A hardened steel rod, 6.3 mm in diameter and 75 mm long, serves as the length standard for a micrometer. If fingers warm it by one degree, it grows by nearly 0.001 mm. Give it a handle that keeps them off the steel.

The handle goes onto the finished rod from one end and stays in the middle by itself. At least 10 mm of rod must remain free at each end for the measuring faces. Fitting it must not change the rod's length by more than 0.001 mm. The case leaves 18 mm of height. It meets oil and coolant, and no load beyond the fingers. 4,000 a year; a tool of its own should be avoided if the shape allows.

Squeezing the rod along its whole length would stretch it, so the handle grips only on a short land: 6 mm long, in the middle, with a 6.2 mm bore that is 0.1 mm tight on the rod. I expect a change in length of about 0.0005 mm, to be tested.

Everywhere else the bore is 6.4 mm. That leaves 0.05 mm of air around the rod, which also slows the warmth. Outside, the handle is 11 mm across, so the wall is 2.3 mm thick. At 47 mm long it gives room for the fingers and leaves 14 mm of rod free at each end. The outer edges are rounded to 0.8 mm.

Acetal stands up to oil and coolant and has enough spring to hold a push fit. The shape is a plain tube, so it is turned from bar without a mould: drilled clear from both ends, then the land is drilled through.

CAD program (CadQuery, mm):

```python
"""Rod grip."""

import cadquery as cq

GRIP_D = 11
GRIP_L = 47
GRIP_FILLET = 0.8
GRIP_BORE, GRIP_LAND, GRIP_CLEAR = 6.2, 6, 6.4  # a push fit on a short land in the middle, so that the grip leaves the rod its length
LAND_X = (GRIP_L - GRIP_LAND) / 2

grip = (
    cq.Workplane("YZ")
    .circle(GRIP_D / 2)
    .extrude(GRIP_L)
    .edges("%CIRCLE")
    .fillet(GRIP_FILLET)
    .faces("<X")
    .workplane()
    .hole(GRIP_BORE)
    .faces("<X")
    .workplane()
    .hole(GRIP_CLEAR, LAND_X)
    .faces(">X")
    .workplane()
    .hole(GRIP_CLEAR, LAND_X)
)

result = grip
```
